- Fixed axle of the rope sheave in a 5 t hook block. The sheave turns; the axle does not.
- Datum: the sheave's mid-plane.
- Two sealed ball bearings of 60 mm bore sit with their centres 19 mm either side.
- Spacers and thin covers fill the space out to two side straps. Each strap is 15 mm thick, has a 60 mm bore, and begins 49 mm from the mid-plane.
- An 8 mm keeper plate is screwed on each strap's outer face, with its edge 23 mm below the axle's centre.
- The axle must neither turn nor slide, and the straps must not spread.
- Load: 49 kN downward on the straps, upward through the ropes and sheave.
- Build rate: 30 a year, in a wet and dusty bunker.

With sealed bearings the axle needs no grease ways, so it can be a plain bar with a slot near each end. It is turned from heat-treated 42CrMo4, slotted and ground to 59.98 mm. That is a close sliding fit for bearings whose inner rings stand still.

The straps pull 37.5 mm outside the bearing centres. Half of 49 kN at that lever is 0.92 kN m, which bends a 60 mm bar with 43 N/mm². The bearing bore sets the diameter here, not strength.

The length is 162 mm, which puts 17 mm beyond each strap. There a slot 9.5 mm wide and 7 mm deep takes the keeper. Its floor stops the axle from turning, and its sides hold the strap in place. One keeper would fix the axle; two also stop the straps from spreading.

Both slots are on the same side, so they are milled without turning the bar. The ends have 2 mm chamfers.

The part in build123d (millimetres):

```python
"""Sheave axle, along z from the sheave's mid-plane; +x points down, toward the keepers."""

from build123d import *

LEAD_IN = 1
PIVOT_D = 60
KEEPER_T = 8
KEEPER_BITE = 7
PIN_PROUD = 17
SLOT_PLAY = 1.5
PIN_PLAY = 0.04
BEARING_W = 22
SPACER_L = 16
COVER_T = 3
STRAP_GAP = 3 * SPACER_L + 2 * BEARING_W + 2 * COVER_T
STRAP_T = 15
AXLE_L = STRAP_GAP + 2 * (STRAP_T + PIN_PROUD)
SIDES = (-1, 1)
CUT = Mode.SUBTRACT


def keeper_slot(z):
    with Locations((PIVOT_D / 2 - KEEPER_BITE, 0, z)):
        Box(PIVOT_D, PIVOT_D, KEEPER_T + SLOT_PLAY, align=(Align.MIN, Align.CENTER, Align.CENTER), mode=CUT)


with BuildPart() as axle:
    Cylinder((PIVOT_D - PIN_PLAY / 2) / 2, AXLE_L)
    chamfer(axle.edges().filter_by(GeomType.CIRCLE), 2 * LEAD_IN)
    for s in SIDES:
        keeper_slot(s * (AXLE_L / 2 - PIN_PROUD + KEEPER_T / 2))

result = axle.part
```
